The operator pulls this rod 4 mm to unlock a small valve, then swings it as the lever. Taking the stem's axis as zero and the knob side as positive, it slides in a hub with a bore of 10.2 mm from 7 to 11.9 mm, 13.5 mm from 7 down to -1 mm, and 15 mm beyond. A spring of 10.6 mm inside diameter sits between 7 and -5 mm and pushes the rod away from the knob with up to 33 N. Round the hub is a sleeve of 24 mm bore and 31 mm outside, with 6 mm lock holes and, on the knob side, a window that lets the shank out and whose edges stop it at both ends of its 90° swing. The knob's brass insert has an M8 thread from 3 to 15.5 mm inside its mouth, which lies at 107.5 mm. A 70 N side push may come at the knob's tip, 138 mm out; the handle is hosed down, and 5,000 rods a year are required.

A 14.8 mm collar on a 10 mm shank, 135 mm long, would send more than half of a 16 mm bar to chips. I upset a head on drawn 304 wire instead, then turn collar, nose and thread; the shank stays as drawn.

The collar's top face, at -5 mm, takes the spring. Its underside cones down to a 9 mm face that rests in the sleeve's bore, so the spring can't push the rod further. The 5.8 mm nose ends at -14.5 mm, 2.5 mm into the wall, and its last millimetre tapers to find the hole. A 4 mm pull brings it clear inside the bore.

Bending is 70 × 126 / 98 = 90 MPa where the rod leaves the hub. At the 6.2 mm thread undercut it is 70 × 30.5 / 23.4 = 91 MPa, so the two are balanced and below half of yield, before tightening adds tension at the undercut. The shank's shoulder at 107.5 mm seats on the insert, and the M8 thread engages over about 9 mm.

CAD program (build123d, mm):

```python
"""Pull rod."""

from math import sqrt
from build123d import *

EDGE, BREAK, LEAD = 0.5, 0.3, 1  # nose taper a side, collar fillets, thread chamfer
SLEEVE_BORE = 24
LOCK_HOLE = 6
COLLAR_BORE = 15
ROD_D, ROD_PLAY, KNOB_Z = 10, 0.2, 122
COLLAR_D, NOSE_D = COLLAR_BORE - ROD_PLAY, LOCK_HOLE - ROD_PLAY
COLLAR_TOP = -5
COLLAR_L = 3.5
COLLAR_FACE_D = 9
COLLAR_Z = -sqrt(SLEEVE_BORE**2 - COLLAR_FACE_D**2) / 2  # the collar rests in the sleeve's bore
NOSE_Z, NOSE_TAPER = -14.5, 1
THREAD_D = 8
THREAD_L = 13
UNDERCUT_D, UNDERCUT_L = 6.2, 2.5  # the thread ends in an undercut
KNOB_FLAT = 14.5
ROD_SHOULDER = KNOB_Z - KNOB_FLAT
BASE = (Align.CENTER, Align.CENTER, Align.MIN)


def corners(sketch, *points):
    return [sketch.vertices().sort_by_distance(point)[0] for point in points]


nose, collar, tip = NOSE_D / 2, COLLAR_D / 2, ROD_SHOULDER + THREAD_L
with BuildPart() as rod:
    with BuildSketch(Plane.XZ) as section:
        Polygon((0, NOSE_Z), (nose - EDGE, NOSE_Z), (nose, NOSE_Z + NOSE_TAPER), (nose, COLLAR_Z),
                (COLLAR_FACE_D / 2, COLLAR_Z), (collar, COLLAR_TOP - COLLAR_L), (collar, COLLAR_TOP),
                (ROD_D / 2, COLLAR_TOP), (ROD_D / 2, ROD_SHOULDER), (UNDERCUT_D / 2, ROD_SHOULDER),
                (UNDERCUT_D / 2, tip), (0, tip), align=None)
        fillet(corners(section, (ROD_D / 2, COLLAR_TOP), (collar, COLLAR_TOP)), BREAK)
    revolve()
    with Locations((0, 0, ROD_SHOULDER + UNDERCUT_L)):
        Cylinder(THREAD_D / 2, THREAD_L - UNDERCUT_L, align=BASE)
    chamfer(rod.edges().sort_by(Axis.Z)[-1], LEAD)

result = rod.part
```
